In an air isolator, a tube under the piston dips into thick oil to damp its motion. This part holds the oil. It hangs from a mild steel divider between two air chambers.

- Datum: the divider's underside, on the isolator's axis
- The divider's 58 x 14 mm slot must open only into the cup; an M5 air jet, 44 mm off the axis, must stay outside it
- A stop key on the piston sweeps a 56.5 mm circle, down to 19.5 mm when tilted
- The tube, 30 mm across, ends 111 mm down at mid stroke, moves ±3.2 mm and swings 2.5 mm sideways at its foot
- 60 ml of oil must cover at least 50 mm of the tube
- The chamber around the cup, 101.6 mm in bore and 170 mm deep, must keep at least 1 litre
- No leaks; up to 690 kPa from outside while filling
- Yearly need: 160

Two things move inside the cup: a wide key near the top and a slim tube below. So the cup is stepped. The mouth is 66 mm in bore and 22 mm deep, which surrounds the slot and leaves 2.5 mm under the key at its lowest. Below that the bore is 44 mm, 7 mm clear of the tube all round.

The narrow part makes the oil go far: 60 ml covers about 61 mm of the tube. In a 66 mm bore it would cover only 13 mm. It also leaves the outer chamber 1.09 litres; a cup 72 mm across all the way down would take 0.21 litres of that.

The floor lies 118 mm down, 3.8 mm below the tube at full drop.

I turn it from one piece of mild steel bar, so the only joint is the weld at the rim, well above the oil. Pressure hardly loads the 3 mm wall: 0.69 x 36/3 is 8 MPa.

CAD program (build123d, mm):

```python
"""Oil cup. Hangs from the divider."""

from build123d import *

CUP_D, CUP_NECK, CUP_WALL, CUP_FLOOR, CUP_STEP, CUP_H = 72, 50, 3, 5, 25, 123


def outline(*corners):
    """A face through corners (x, y) or (x, y, radius)."""
    points = [c[:2] for c in corners]
    clockwise = sum(a[0] * b[1] - a[1] * b[0] for a, b in zip(points, points[1:] + points[:1])) < 0
    with BuildSketch() as face:
        Polygon(*(points[::-1] if clockwise else points), align=None)
        for x, y, radius in (c for c in corners if len(c) == 3):
            fillet(face.vertices().sort_by_distance((x, y, 0))[0], radius)
    return face.sketch


r, neck, floor, ledge = CUP_D / 2, CUP_NECK / 2, CUP_FLOOR - CUP_H, CUP_WALL - CUP_STEP
with BuildPart() as cup:
    revolve(Plane.XZ * outline((r - CUP_WALL, 0), (r, 0), (r, -CUP_STEP, 1), (neck, -CUP_STEP, 1.5), (neck, -CUP_H, 2), (0, -CUP_H), (0, floor),
                               (neck - CUP_WALL, floor), (neck - CUP_WALL, ledge, 1), (r - CUP_WALL, ledge, 0.5)), Axis.Z)

result = cup.part
```
